Design a double gear for two small reduction drives. Three go into each launcher, so 36,000 a year.

It turns freely on a fixed 2 mm steel pin. A 12-tooth pinion drives it and it drives a 72-tooth wheel; each mesh reduces 6 to 1 on 21 mm centres. Those neighbours have module 0.5, 20 degrees, and shifts of +0.3 and -0.3.

Take the plane between its two sets of teeth as zero. The driving pinion covers at least 0 to 3.1 mm above it, the driven wheel 0.5 to 3.5 mm below. Fixed collars stand at least 3.15 mm above and 3.6 mm below.

Top speed is 1,100 rpm. In the hardest place it must pass enough for 0.15 N m at the driven wheel. A stall raises that to 0.5 N m, for half a second at most before the controller cuts out. Silicone grease at assembly only; quiet running matters.

The meshes call for 72 teeth with shift -0.3 on one side and 12 with +0.3 on the other. Moulding both in one piece of acetal keeps them aligned and runs quietly on a steel pin with little grease.

The wheel is 3 mm wide and the pinion 3.5 mm, together 6.5 mm in the 6.75 mm or more between the collars. The bore is 2.1 mm, right through. A ring-shaped recess thins the wheel's web to 1.8 mm, which evens out the shrinkage; a small pip on the web takes the gate.

Normal load on the small teeth is 0.15 / 0.018 = 8.3 N. Taken at the tip of one tooth, 1.13 mm above a root 0.77 mm thick and 3 mm wide, that gives 32 MPa, which acetal bears. A stall gives 28 N and 107 MPa by the same sum, which is more than acetal bears. Whether the tooth lasts the half second until the cut-out needs a test.

The model, in build123d:

```python
"""Transfer gear."""

import math
from build123d import *

DRAFT = 0.6
FINE = 0.5
SMALL = 12
LARGE = 72
SHIFT = 0.3
BACKLASH = 0.07
WHEEL_W = 3
PINION_W = 3.5
GEAR_PIN = 2
X, Y, Z = "X", "Y", "Z"


def spot(axis, a, b, level):
    """The point (a, b) of a sketch across the axis: (y, z) across X, (x, z) across Y, (x, y) across Z."""
    return Vector({X: (level, a, b), Y: (a, level, b), Z: (a, b, level)}[axis])


def polar(centre, radius, angle):
    return centre[0] + radius * math.cos(math.radians(angle)), centre[1] + radius * math.sin(math.radians(angle))


def lean(length, draft=DRAFT):
    return abs(length) * math.tan(math.radians(draft))


def outline(axis, points, level, inset=0.0, slopes=(0, 0)):
    """A sketch through corners (a, b) or (a, b, radius), moved inward by inset, on a plane that may slope."""
    flat = [Vector(p[0], p[1]) for p in points]
    sense = math.copysign(1, sum(p.cross(q).Z for p, q in zip(flat, flat[1:] + flat[:1])))
    place = lambda v: spot(axis, v.X, v.Y, level + slopes[0] * v.X + slopes[1] * v.Y)
    corners = []
    for k, p in enumerate(flat):
        come, go = (p - flat[k - 1]).normalized(), (flat[(k + 1) % len(flat)] - p).normalized()
        turn = math.atan2(come.cross(go).Z, come.dot(go))
        p = p + Vector(-come.Y - go.Y, come.X + go.X) * (sense * inset / (1 + come.dot(go)))
        radius = points[k][2] if len(points[k]) > 2 else 0
        if radius:
            radius = max(radius - inset * sense * math.copysign(1, turn), 0.2)
            reach, bulge = radius * math.tan(abs(turn) / 2), radius / math.cos(turn / 2) - radius
            corners.append([p - come * reach, p + (go - come).normalized() * bulge, p + go * reach])
        else:
            corners.append([p])
    edges = []
    for corner, following in zip(corners, corners[1:] + corners[:1]):
        if len(corner) == 3:
            edges.append(Edge.make_three_point_arc(*map(place, corner)))
        if (following[0] - corner[-1]).length > 1e-6:
            edges.append(Edge.make_line(place(corner[-1]), place(following[0])))
    return Face(Wire(edges))


def boss(axis, centres, d, start, end, draft=DRAFT, mode=Mode.ADD):
    """Round bosses of diameter d at their root."""
    planes = [Plane(spot(axis, a, b, start), z_dir=spot(axis, 0, 0, end - start)) for a, b in centres]
    height = abs(end - start)
    if draft:
        return add([Solid.make_cone(d / 2, d / 2 - lean(height, draft), height, plane) for plane in planes], mode=mode)
    return add([Solid.make_cylinder(d / 2, height, plane) for plane in planes], mode=mode)


def hole(axis, centres, d, start, end, draft=0):
    return boss(axis, centres, d, start, end, draft, Mode.SUBTRACT)


def turned(points, mode=Mode.ADD):
    """Revolves a section of (radius, z) about z."""
    return revolve(outline(Y, points, 0), Axis.Z, mode=mode)


def teeth(module, count, shift):
    """A sketch of involute teeth, 20 degrees, with one tooth on +x."""
    pressure, pitch = math.radians(20), module * count / 2
    base, root, tip = pitch * math.cos(pressure), pitch + module * (shift - 1.25), pitch + module * (shift + 1)
    involute = lambda a: math.tan(a) - a
    thick = module * (math.pi / 2 + 2 * shift * math.tan(pressure)) - BACKLASH
    half = lambda r: math.degrees(thick / 2 / pitch + involute(pressure) - involute(math.acos(min(base / r, 1))))
    start = max(base, root)
    flank = [start, start + 0.4 * (tip - start), tip]
    at = lambda r, angle: Vector(*polar((0, 0), r, angle))
    edges = []
    for k in range(count):
        middle = 360 * k / count
        up, down = [at(r, middle - half(r)) for r in flank], [at(r, middle + half(r)) for r in flank[::-1]]
        feet = [at(root, middle + half(root)), at(root, middle + 360 / count - half(root))]
        edges += [Edge.make_three_point_arc(*up), Edge.make_line(up[-1], down[0]), Edge.make_three_point_arc(*down), Edge.make_line(*feet)]
        if start > root:
            edges += [Edge.make_line(at(root, middle - half(root)), up[0]), Edge.make_line(down[-1], feet[0])]
    return Face(Wire(edges))


FINE_GATE = (0, 6)      # a pip on the web of the wheel, where the mould is filled


def fine_wheel():
    """The 72-tooth wheel; its web lies at the pinion's side."""
    with BuildPart() as wheel:
        extrude(teeth(FINE, LARGE, -SHIFT), WHEEL_W, dir=(0, 0, 1))
        turned([(3.2, WHEEL_W), (3.4, 1.8), (15.2, 1.8), (15.4, WHEEL_W)], Mode.SUBTRACT)
        boss(Z, [FINE_GATE], 2, 1.8, WHEEL_W, 5)
    return wheel.part


with BuildPart() as gear:
    add(fine_wheel())
    extrude(teeth(FINE, SMALL, SHIFT), PINION_W, dir=(0, 0, -1))
    hole(Z, [(0, 0)], GEAR_PIN + 0.1, -PINION_W, WHEEL_W)

result = gear.part
```
